- Duct that makes two fans draw all their air through a condenser. It also carries the front of a tank shelf, an electrics deck and a control panel.
- Datum: x from the middle, y back from the cabinet's front, z up from the bench.
- Base: top z 16.9, rivets at x ±92, y 37 and 86. Nuts for the cabinet's rubber feet, 11 mm across, stand on it at x ±94, y 68.
- Condenser, fitted from the front before the fans: fins 159 mm wide, y 22 to 87; end plates 160 mm wide, rivets at y 43 and 88, z 28 and 296.
- Fans: 120 mm, bore 115.6, screws on 105 mm, centres z 102 and 224, front faces y 101.
- Shelf rails, 162.4 mm apart inside: rivets at y 92, z 151 and 166; 36 N in all.
- Deck: underside z 333, from y 42 back, sides folded down outside the duct; rivets at y 64 and 89, z 311.
- Control panel: 160 mm wide, M4 threads at y 28, z 325 and 387.
- 1,000 a year.

One folded sheet can be both duct and frame, because the shelf, deck and control panel all meet the duct's side walls. I use 1.21 mm steel, laser-cut, folded and powder coated. The shelf puts only 36 / 4 = 9 N on each rivet.

- **Duct.** The walls stand 160 mm apart, so only 0.5 mm is open beside the fins. The fan plate lies 13 mm behind them, which lets air from the whole fin area reach two round openings. These match the fans' 115.6 mm bore.
- **Fan threads.** Eight 5.4 mm holes take pressed-in nuts. The condenser already blocks the front when the fans go on.
- **Wall tops.** Most of each wall ends at z 331, just under the deck. A front strip, y 16 to 40, rises to z 395 for the control panel's upper screws and passes 2 mm before the deck.
- **Feet.** They turn outward, away from the condenser, and leave y 57 to 75 free for the nuts on the base.

CAD program (OpenSCAD, mm):

```openscad
// Shroud.

$fn = 96;
eps = 0.01;

T = 1.21;  // 18 gauge
FRAME_T = 1.9;  // 14 gauge
FOOT_H = 15;
FLOOR = FOOT_H + FRAME_T;
PANEL_W = 160;
FRAME_Y = 16;
M4_CLEAR = 4.5;
RIVET_HOLE = 4.1;
CLINCH_M4 = 5.4;
DECK_Z = 335;
DECK_Y = 42;
FIN_T = 0.2;
FIN_SPAN = 246;
FIN_Z = 39;
FIN_TOP = FIN_Z + FIN_SPAN + FIN_T;
FAN_Y = 101;
FAN_Z = [102, 224];
FAN_BORE = 115.6;
FAN_PITCH = 105;
SHELF_Z = 177;

// [y, z] on the side walls
PANEL_SCREWS = [for (z = [325, 387]) [28, z]];
SHROUD_FEET = [[37, 40], [86, 22]];  // place and width
PLATE_RIVETS = [for (y = [43, 88], z = [FIN_Z - 11, FIN_TOP + 11]) [y, z]];
SHELF_RIVETS = [for (z = [11, 26]) [92, SHELF_Z - z]];
DECK_RIVETS = [for (y = [64, 89]) [y, DECK_Z - 24]];

x = PANEL_W / 2;
low = FLOOR + 2 * T;
high = FIN_TOP + T;

// A box between two limits on each axis.
module block(x, y, z) {
    translate([x[0], y[0], z[0]])
        cube([x[1] - x[0], y[1] - y[0], z[1] - z[0]]);
}

// A square bend and its leg. The sheet runs along +x to the origin, the middle
// of the outside edge, and turns to +y. The lap reaches back into the sheet.
module flange(width, height, t = T, lap = 1) {
    outer = 2 * t;
    inner = outer - t;
    step = 360 / $fn;
    linear_extrude(width, center = true)
        polygon(concat(
            [[-outer - lap, 0]],
            [for (a = [0:step:90]) [-outer + outer * sin(a), outer - outer * cos(a)]],
            [[0, height], [-t, height]],
            [for (a = [90:-step:0]) [-outer + inner * sin(a), outer - inner * cos(a)]],
            [[-outer - lap, t]]
        ));
}

module side_holes(d, places) {
    for (p = places)
        translate([x - 1, p[0], p[1]])
            rotate([0, 90, 0])
                cylinder(d = d, h = T + 2);
}

module fan_hole(d, x, z) {
    translate([x, FAN_Y + 1, z])
        rotate([90, 0, 0])
            cylinder(d = d, h = T + 2);
}

module side() {
    difference() {
        union() {
            translate([x + T, FAN_Y, (low + high) / 2])
                rotate([180, 0, 0])
                    flange(high - low, FAN_Y - FRAME_Y);
            block([x, x + T], [FRAME_Y, FAN_Y - 4], [high - eps, DECK_Z - 2 * FRAME_T]);
            block([x, x + T], [FRAME_Y, DECK_Y - 2], [high - eps, 395]);
            for (foot = SHROUD_FEET)
                translate([x, foot[0], FLOOR])
                    rotate([90, 90, 0])
                        flange(foot[1], 20);
        }
        side_holes(RIVET_HOLE, concat(PLATE_RIVETS, SHELF_RIVETS, DECK_RIVETS));
        side_holes(M4_CLEAR, PANEL_SCREWS);
        for (foot = SHROUD_FEET)
            translate([92, foot[0], FLOOR - 1])
                cylinder(d = RIVET_HOLE, h = T + 2);
    }
}

module back() {
    difference() {
        translate([0, FAN_Y - T / 2, (low + high) / 2])
            cube([PANEL_W - 2 * T, T, high - low], center = true);
        for (z = FAN_Z) {
            fan_hole(FAN_BORE, 0, z, $fn = 192);
            for (i = [-1, 1], j = [-1, 1])
                fan_hole(CLINCH_M4, i * FAN_PITCH / 2, z + j * FAN_PITCH / 2);
        }
    }
}

union() {
    back();
    side();
    mirror([1, 0, 0]) side();
}
```
